The saw's bed stands on levelling screws, and the front ones sit outside the frame. Each passes through a steel foot plate, 190 wide and 20 thick, welded under the sill and projecting 80 mm in front of it. The screw's axis is 40 mm in front of the sill's face. I want that corner stiffer.

- Sill: square steel tube 120 high, with an 8 mm wall and corners of 16 mm radius, so that its face is flat from height 16 to 104. It stands on the foot plate's top, which is the datum for height.
- A sheet panel lies on the same face from height 116 upwards and must stay removable.
- The screw's lock nut, 28 mm over its corners, needs room for a spanner.
- Load: the saw weighs 3,000 kg on eight feet. Allow double on one foot for an uneven floor: 7.4 kN upwards.

Eighty a year, painted with the bed.

The load pushes up in front of the sill and tries to bend the foot plate at its root. A flat plate in that corner, welded to both, carries it up into the sill's face.

A triangular gusset would be stiffer for its weight, but it would stand beside the nut, where the spanner swings. A flat pad 8 mm thick leaves 18 mm in front of it to the nut's corners.

It is as wide as the foot, 190 mm, and 112 high, which leaves 4 mm under the panel. Its two upright seams hold on the flat of the sill's face, over 88 mm. With a throat of 4 mm, they alone would see 7,400 / (2 x 88 x 4) = 10.5 MPa in shear. The screw's lever of 40 mm adds 7,400 x 40 / (2 x 4 x 88² / 6) = 29 MPa in bending. Together that is 31 MPa, far below the 235 MPa at which the steel yields. It also doubles the sill's 8 mm wall where the foot pulls on it.

The material is S235, like its neighbours, laser-cut as a plain rectangle without holes.

The model, in build123d:

```python
"""Foot pad. Stiffens a front foot against the sill."""

from build123d import *

BED_FOOT = (190, 190, 20)
FOOT_PAD = (8, 112)


def pm(half, about=0):
    return about - half, about + half


def block(xs, ys, zs, mode=Mode.ADD, r=0, along=Axis.Z):
    """A box between two x, y and z; r rounds its edges along one axis."""
    with BuildPart(mode=Mode.PRIVATE) as box:
        with Locations((sum(xs) / 2, sum(ys) / 2, sum(zs) / 2)):
            Box(*(abs(b - a) for a, b in (xs, ys, zs)))
        if r:
            fillet(box.edges().filter_by(along), r)
    add(box.part, mode=mode)


with BuildPart() as pad:
    block(pm(BED_FOOT[0] / 2), (-FOOT_PAD[0], 0), (0, FOOT_PAD[1]))

result = pad.part
```
